- The visible middle of a robot's wheel; it passes the drive from axle to hub.
- Datum: the wheel's middle plane; z outward, mm.
- Axle: a hexagon, 12 across flats, that comes from inside and ends at z 13 with an M4 thread. An M4 × 10 screw with a 7.6 head holds the wheel.
- Hub: a cup with its floor at z 2 and its rim at z 21.2. Its inside radius grows from 25 to 25.4. The floor has an 18.2 bore.
- Three 2.9 thread-forming screws come through the floor at radius 17 and reach z 11.
- Peak torque 0.57 N m; 32 N across the axle.
- The wheel is taken off and refitted often by repair staff.
- Made 4,000 times a year.

Socket, screw bosses and a face worth looking at fit into one ABS moulding.

The hexagon socket is 15 mm deep. It is 12.15 mm across at its floor and widens toward the mouth by 0.6° a side, so it leaves the mould and slides easily onto the axle. Its 2 mm floor is what the M4 screw clamps, which leaves 8 mm of thread in the axle. A collar round the head guides the key.

Three bosses stand on the hub's floor with 2.3 mm pilot holes. The screws grip 9 mm of them. At radius 17 the torque puts 570 / (3 × 17) = 11 N across each.

The rim, radius 25.15, centres the piece near the cup's mouth. Between rim and socket runs a dished wall with six pairs of 1.3 mm ribs as spokes, and three small windows.

CAD program (build123d, mm):

```python
"""Wheel centre."""

import math
from build123d import *

TRACK = 195
HUB_HALF = 21.2
HUB_WALL = 2
DRUM_R = 25
HUB_SCREWS = 3
HUB_SCREW_R = 17
SPOKES, SPOKE_SPREAD, RIB_T, WINDOW_R, WINDOW_W = 6, 11, 1.3, 15, 4.5
COUPLER_AF, COUPLER_L, COUPLER_X = 12, 36, 74.5  # 12 mm hexagon wheel drive
POCKET_PLAY = 0.15
SEAT_Z = COUPLER_X + COUPLER_L - TRACK / 2  # the coupler's end, from the wheel's middle
PILOT_29 = 2.3  # for thread-forming screws
PIN_DRAFT = 0.6
UP = (Align.CENTER, Align.CENTER, Align.MIN)
CUT = Mode.SUBTRACT


def level(z):
    return Plane.XY.offset(z)


def cored_hole(d, depth):
    """The pin that moulds a hole of that mean diameter, from its mouth on z = 0 upward."""
    lean = depth / 2 * math.tan(math.radians(PIN_DRAFT))
    return Solid.make_cone(d / 2 + lean, d / 2 - lean, depth)


def lathe_section(points):
    """A section (r, z) to revolve about Z."""
    with BuildSketch(Plane.XZ) as section:
        Polygon(*points, align=None)
    return section.sketch


DISH = [(7.5, SEAT_Z + 2), (23, 18)]  # the face of the wheel centre between its ribs


def spoke_rib():
    (r0, z0), (r1, z1) = DISH
    with BuildPart() as rib:
        with BuildSketch(Plane.YZ.offset(5)):
            Polygon((-RIB_T / 2 - 0.1, z0 - 0.5), (RIB_T / 2 + 0.1, z0 - 0.5), (RIB_T / 2, 19.5), (-RIB_T / 2, 19.5), align=None)
        with BuildSketch(Plane.YZ.offset(r1 + 1)):
            Polygon((-RIB_T / 2 - 0.1, z1 - 0.5), (RIB_T / 2 + 0.1, z1 - 0.5), (RIB_T / 2, HUB_HALF), (-RIB_T / 2, HUB_HALF), align=None)
        loft(ruled=True)
    return rib.part


(r0, z0), (r1, z1) = DISH
face, rim = HUB_HALF + 0.3, DRUM_R + 0.15
with BuildPart() as centre:
    revolve(lathe_section([(2.2, SEAT_Z), (2.2, z0), (4.2, z0), (4.3, 20), (5.9, 20), (6, z0), (r0, z0), (r1, z1), (r1 + 0.2, face), (rim - 0.5, face), (rim - 0.1, face - 0.4),
                           (rim, z1 - 2), (r1, z1 - 2), (9, z0 - 1.7), (8.7, -2), (2.2, -2)]), Axis.Z)
    with BuildSketch(level(SEAT_Z)):  # pocket for the 12 mm hexagon drive
        RegularPolygon((COUPLER_AF + POCKET_PLAY) / 2, 6, major_radius=False, rotation=30)
    extrude(amount=-SEAT_Z - 2, taper=-0.6, mode=CUT)
    for spread in (-SPOKE_SPREAD, SPOKE_SPREAD):  # six spokes, each a pair of ribs
        with PolarLocations(0, SPOKES, spread + 30):
            add(spoke_rib())
    with BuildSketch(), PolarLocations(WINDOW_R, HUB_SCREWS, 180 / HUB_SCREWS):  # windows in every second gap between the spokes
        RectangleRounded(WINDOW_W, WINDOW_W, 0.6)
    extrude(amount=HUB_HALF, mode=CUT)
    with Locations((0, 0, HUB_WALL)), PolarLocations(HUB_SCREW_R, HUB_SCREWS):
        Cone(2.95, 3.1, z0 - HUB_WALL + 0.8, align=UP)
        add(cored_hole(PILOT_29, z0 - HUB_WALL - 0.5), mode=CUT)

result = centre.part
```
